300 a year are needed of the pinion that turns a robot's forearm, driven by a servo motor at up to 2840 rpm and 19 N m peak, both ways, in grease.

Distances run from the motor's mounting face along its shaft:

- Shaft: 19 mm diameter, 55 mm long, 6 mm key from 10 to 35 mm, M6 thread in its end.
- Mating gear: 70 teeth, module 2, 20° spur, face from 86 to 106 mm, centre distance 102 mm.
- Ball bearing 6207 (35 × 72 × 17) at 52 to 69 mm takes the tooth force off the motor. It is fitted on the bench from the motor's side.
- Motor, pinion and bearing enter the housing together, through the bearing's 72 mm seat.
- The teeth need a little play, and must stay in full mesh if the gear floats 1 mm along its axis.

The centre distance gives the tooth count: 2 × 102 / 2 − 70 = 32. The tips then measure 68 mm and pass the 72 mm seat with 2 mm all round.

Tooth force is 19 / 0.032 = 594 N, which is light. Wear decides the steel: 42CrMo4, turned, hobbed, then induction-hardened at the teeth. Bore and bearing seat are ground.

The teeth run from 84 to 108 mm, 2 mm past the gear on each side, and are 0.1 mm thin for play. Diameters rise from the motor: a 33 mm hub, the 35 mm bearing seat, then a 43 mm shoulder. So the bearing passes the hub freely, is pressed onto its seat and stops at 69 mm.

The blind bore bears on the shaft's end at 55 mm. A 6.6 mm hole runs on through the toothed end for a long M6 screw, which clamps the pinion there. The keyway leaves 4.2 mm of hub. It ends at 37 mm inside the blind bore, where a slotting tool alone would have no room to run out. So a groove 26 mm in diameter runs round the bore from 37 to 41 mm, turned before the keyway is slotted. It clears the keyway's corners, which lie on 25.3 mm, and leaves 3.5 mm of hub, ample for 19 N m.

The model, in FreeCAD:

```python
"""J4 pinion."""

import math
import FreeCAD as App
import Part
from FreeCAD import Vector

CLEAR = {3: 3.4, 4: 4.5, 5: 5.5, 6: 6.6, 8: 9, 10: 11, 12: 13.5, 16: 17.5, 20: 22}  # ISO 273 medium
lead_in = 0.5
tight = 0.02  # the bearing's seat lies this far over 35 mm, for the press fit


def polar(r, angle):
    return Vector(r * math.cos(math.radians(angle)), r * math.sin(math.radians(angle)), 0)


shaft, shaft_l, key, tip_screw = 19, 55, 6, 6
module, backlash = 2, 0.1
gear_w = 20
j4_motor_x = 46
j4_teeth = (70, 32)
j4_gear_x = 132
pinion_bearing = (35, 72, 17)
pinion_bearing_x = 98


def chamfered(profile, size=lead_in):
    """Breaks the outside square corners of a turned profile that runs anticlockwise."""
    out = []
    for before, here, after in zip(profile[-1:] + profile, profile, profile[1:] + profile[:1]):
        back = (Vector(*before) - Vector(*here)).normalize()
        on = (Vector(*after) - Vector(*here)).normalize()
        if here[0] > 0 and abs(back.dot(on)) < 1e-6 and back.cross(on).z < 0:
            out += [(here[0] + way.x * size, here[1] + way.y * size) for way in (back, on)]
        else:
            out.append(here)
    return out


def teeth(count, thinner=backlash):
    """The outline of a spur gear, 20 degrees, with a tooth on +x."""
    pitch_r = module * count / 2
    base_r, tip_r, root_r = pitch_r * math.cos(math.radians(20)), pitch_r + module, pitch_r - 1.25 * module

    def involute(r):
        a = math.acos(min(base_r / r, 1))
        return math.tan(a) - a

    def on(r, side, k):
        half = (math.pi * module / 2 - thinner) / (2 * pitch_r) + involute(pitch_r) - involute(r)
        return polar(r, 360 * k / count + side * math.degrees(half))

    start_r, edges = max(root_r, base_r), []
    for k in range(count):
        if root_r < start_r:
            edges.append(Part.makeLine(on(root_r, -1, k), on(start_r, -1, k)))
        edges.append(Part.Arc(on(start_r, -1, k), on(pitch_r, -1, k), on(tip_r, -1, k)).toShape())
        edges.append(Part.makeLine(on(tip_r, -1, k), on(tip_r, 1, k)))
        edges.append(Part.Arc(on(tip_r, 1, k), on(pitch_r, 1, k), on(start_r, 1, k)).toShape())
        if root_r < start_r:
            edges.append(Part.makeLine(on(start_r, 1, k), on(root_r, 1, k)))
        edges.append(Part.makeLine(on(root_r, 1, k), on(root_r, -1, k + 1)))
    return Part.Face(Part.Wire(edges))


def key_depth(key):
    return {5: 2.3, 6: 2.8, 10: 3.3}[key]


def keyway(shaft, key, start, length):
    """DIN 6885 hub keyway on +x."""
    return Part.makeBox(shaft / 2 + key_depth(key), key, length, Vector(0, -key / 2, start))


pinion_w, hub_gap, key_l = gear_w + 4, 9, 28
keyway_groove = (26, 4)  # diameter and width; the slotting tool runs out into it
j4_pinion_end = j4_gear_x + gear_w + 2 - j4_motor_x


def pinion_profile(count, end, steps):
    """z is counted from the motor's flange; steps are the diameters before the teeth, and where each ends; the shaft's end bears on the floor of the bore."""
    tip, hole = module * (count + 2) / 2, CLEAR[tip_screw] / 2
    floor = [(hole, shaft_l), (shaft / 2, shaft_l)]
    hub = [(d / 2, z) for (d, stop), start in zip(steps, [hub_gap] + [z for _, z in steps]) for z in (start, stop)]
    return chamfered([(shaft / 2, hub_gap), *hub, (tip, end - pinion_w), (tip, end), (hole, end), *floor])[:-3] + floor


j4_journal = (pinion_bearing_x - j4_motor_x, pinion_bearing_x + pinion_bearing[2] - j4_motor_x)
profile = pinion_profile(j4_teeth[1], j4_pinion_end, [(33, j4_journal[0]), (pinion_bearing[0] + tight, j4_journal[1]), (43, j4_pinion_end - pinion_w)])
count = j4_teeth[1]
end = j4_pinion_end

points = [Vector(r, 0, z) for r, z in profile]
gear = Part.Face(Part.makePolygon(points + points[:1])).revolve(Vector(0, 0, 0), Vector(0, 0, 1), 360)
gear.rotate(Vector(0, 0, 0), Vector(0, 0, 1), 180 / count)  # the seam lies in a gap between teeth

toothed = teeth(count).extrude(Vector(0, 0, pinion_w))
toothed.translate(Vector(0, 0, end - pinion_w))
gaps = Part.makeCylinder(module * (count + 4) / 2, pinion_w, Vector(0, 0, end - pinion_w)).cut(toothed)
gear = gear.cut(gaps)

gear = gear.cut(keyway(shaft, key, hub_gap, key_l))
gear = gear.cut(Part.makeCylinder(keyway_groove[0] / 2, keyway_groove[1], Vector(0, 0, hub_gap + key_l)))

result = gear
Part.show(result)
```
